This part joins a mecanum wheel's two side plates to its reducer. Stations count from the wheel's middle plane, plus outward.

The reducer's output flange ends at +42: spigot 62.9, eight M6 threads on a 50 circle, one 6 mm dowel at 22.5° on the same circle. A 28 mm locknut and a shaft end stand out of its middle, to +55. The reducer's fixed body, 85 across, reaches +30. Screw heads on a 98 circle, 10 across, reach -70, and the chassis wall begins at -76.

The inner plate lies from -64 to -44, with a 124 bore, eight M6 screws on a 138 circle driven from the rollers' side, and a 6 mm dowel at 22.5°. The outer plate starts at +44, with an 80 bore and eight M6 on a 108 circle. Between the plates, rollers turn outside a radius of 73.

Peak torque is 175 N m, with a 290 N m tilting moment. We need 400 a year, for wet-scrubbed floors.

A cup that swallows the reducer does the job. It is turned from a 6061-T6 billet, with the bore and the output's register cut in one chucking, then drilled from both ends and black anodised.

The inner plate seats on a 123.9 spigot against a 150 × 9 flange, which holds its M6 threads. The outer plate centres on a 79.9 spigot. Between them the outside is 122 over a 108 bore. That 7 mm wall sees only 290,000 / 68,800 = 4 MPa.

From +20 the bore narrows to 92. The outer plate's threads lie on a radius of 54, exactly the edge of the 108 bore, so they need this thicker neck.

A 10 mm web bolts to the reducer. Its 32 eye clears the locknut. At 175 N m each of the eight screws must hold 875 N by friction, and the dowel backs them up. The mouth opens to 112 for 10 mm, which leaves 2 mm round the chassis screws' heads.

The part in build123d (millimetres):

```python
"""Hub."""

import math
from build123d import *

PITCH = {3: 0.5, 4: 0.7, 5: 0.8, 6: 1}
CLEAR = {3: 3.4, 4: 4.5, 5: 5.5, 6: 6.6}
EDGE = 0.5  # lead-in on bores, spigots and shaft ends
PILOT_PLAY = 0.1  # clearance of the wheel's large pilots
HANGING = (Align.CENTER, Align.CENTER, Align.MAX)
WHEEL_W = 128
PLATE_T = 20
PLATE_AT = WHEEL_W / 2 - PLATE_T
HUB_D, HUB_BORE, HUB_NECK_BORE, HUB_SPIGOT_D, HUB_EYE = 124, 108, 92, 80, 32
HUB_FLANGE_D, HUB_FLANGE_T = 150, 9
HUB_WEB, HUB_MOUTH_D, HUB_MOUTH = 10, 112, 10  # the mouth clears the mounting screws' heads on a chassis wall of 5 to 8
PLATE_SCREWS = 8
INNER_PCD = 138
OUTER_PCD = 108
HUB_THREAD = 15
DOWEL_D = 6
DOWEL_ANGLE = 22.5
OUTPUT_D = 63
OUTPUT_PCD = 50
OUTPUT_SCREWS = 8
OUTPUT_TO = 42


class Turned:
    """A stepped round body. It starts at a station, which is the piece's origin; each step is (diameter, station where it ends), and a third number is its edge break."""

    def __init__(self, start, outside, inside=()):
        self.start = start
        self.length = self.z(outside[-1][1])
        self.outside = self.steps(outside)
        self.inside = self.steps(inside or [(0, outside[-1][1])])

    def z(self, station):
        return round(station - self.start, 4)

    def steps(self, rows):
        ends = [self.z(row[1]) for row in rows]
        return [(row[0], z0, z1, row[2] if len(row) > 2 else EDGE) for row, z0, z1 in zip(rows, [0] + ends, ends)]

    @staticmethod
    def contour(steps, side):
        """Corners (radius, z) of the outside (side 1) or the bore (side -1), with every standing edge chamfered."""
        points = []
        for k, (d, z0, z1, edge) in enumerate(steps):
            corners = []
            for other, z, way in ((steps[k - 1] if k else None, z0, 1), (steps[k + 1] if k + 1 < len(steps) else None, z1, -1)):
                rise = 2 * edge if other is None else side * (d - other[0]) / 2
                c = min(edge, edge if other is None else other[3], rise if rise < 0.6 else rise / 2) if rise > 0.1 else 0
                corners.append([(d / 2 - side * c, z), (d / 2, z + way * c)][::way] if d and c > 0 else [(d / 2, z)])
            points += corners[0] + corners[1]
        return [p for p, before in zip(points, [None] + points) if before is None or math.dist(p, before) > 1e-6]

    def section(self):
        with BuildSketch(Plane.XZ) as sketch:
            with BuildLine():
                Polyline(*self.contour(self.outside, 1), *self.contour(self.inside, -1)[::-1], close=True)
            make_face()
        return sketch.sketch

    def face(self, station, way=1):
        """The plane at a station, looking outward along +Z (1) or back along -Z (-1)."""
        return Plane((0, 0, self.z(station)), x_dir=(1, 0, 0), z_dir=(0, 0, way))

    @property
    def place(self):
        return Pos(0, 0, self.start)


def polar(radius, angle):
    return (radius * math.cos(math.radians(angle)), radius * math.sin(math.radians(angle)))


def circle(pcd, count, angle=0):
    return [polar(pcd / 2, angle + 360 * k / count) for k in range(count)]


def tap_drill(size):
    return size - PITCH[size]


def drill_depth(size, thread):
    """Depth of the full diameter under a blind thread."""
    return thread + 1.6 * PITCH[size]


def blind_hole(d, depth, core=None, core_depth=None):
    """Solid of a drilled hole that runs down from its origin and ends in the drill's point; a thread has a narrower core below it."""
    core, core_depth = core or d, core_depth or depth
    step = [(core / 2, -depth), (core / 2, -core_depth)] if core != d else []
    with BuildSketch(Plane.XZ) as sketch:
        with BuildLine():
            Polyline((0, 0), (d / 2, 0), (d / 2, -depth), *step, (0, -core_depth - core / 2 * math.tan(math.radians(20))), close=True)
        make_face()
    with BuildPart() as hole:
        revolve(sketch.sketch, Axis.Z)
    return hole.part


def tapped_hole(size, thread):
    return blind_hole(size, thread, tap_drill(size), drill_depth(size, thread))


def on(z, points, way=1):
    """Places on a face at height z that looks along +Z (1) or -Z (-1)."""
    return [Pos(x, y, z) * Rot(0 if way > 0 else 180, 0, 0) for x, y in points]


HUB_AT, HUB_TO = -WHEEL_W / 2 - HUB_FLANGE_T, OUTPUT_TO + HUB_WEB
HUB = Turned(HUB_AT, [(HUB_FLANGE_D, -WHEEL_W / 2, 1), (HUB_D - PILOT_PLAY, -PLATE_AT), (HUB_D - 2, PLATE_AT), (HUB_SPIGOT_D - PILOT_PLAY, HUB_TO)],
             [(HUB_MOUTH_D, HUB_AT + HUB_MOUTH, 1), (HUB_BORE, 20, 1), (HUB_NECK_BORE, OUTPUT_TO - 6, 1), (OUTPUT_D, OUTPUT_TO), (HUB_EYE, HUB_TO)])
INNER_SCREWS, OUTER_SCREWS = circle(INNER_PCD, PLATE_SCREWS), circle(OUTER_PCD, PLATE_SCREWS)
OUTPUT_HOLES = circle(OUTPUT_PCD, OUTPUT_SCREWS)
INNER_DOWEL, OUTPUT_DOWEL = (polar(pcd / 2, DOWEL_ANGLE) for pcd in (INNER_PCD, OUTPUT_PCD))

with BuildPart() as hub:
    revolve(HUB.section(), Axis.Z)
    with Locations(*on(HUB_FLANGE_T, INNER_SCREWS + [INNER_DOWEL])):
        Cylinder(3, HUB_FLANGE_T, align=HANGING, mode=Mode.SUBTRACT)  # M6 threads and the dowel's hole
    with Locations(*on(HUB.z(PLATE_AT), OUTER_SCREWS)):
        add(tapped_hole(6, HUB_THREAD), mode=Mode.SUBTRACT)
    with Locations(*on(HUB.length, OUTPUT_HOLES)):
        Cylinder(CLEAR[6] / 2, HUB_WEB, align=HANGING, mode=Mode.SUBTRACT)
    with Locations(*on(HUB.length, [OUTPUT_DOWEL])):
        Cylinder(DOWEL_D / 2, HUB_WEB, align=HANGING, mode=Mode.SUBTRACT)

result = hub.part
```
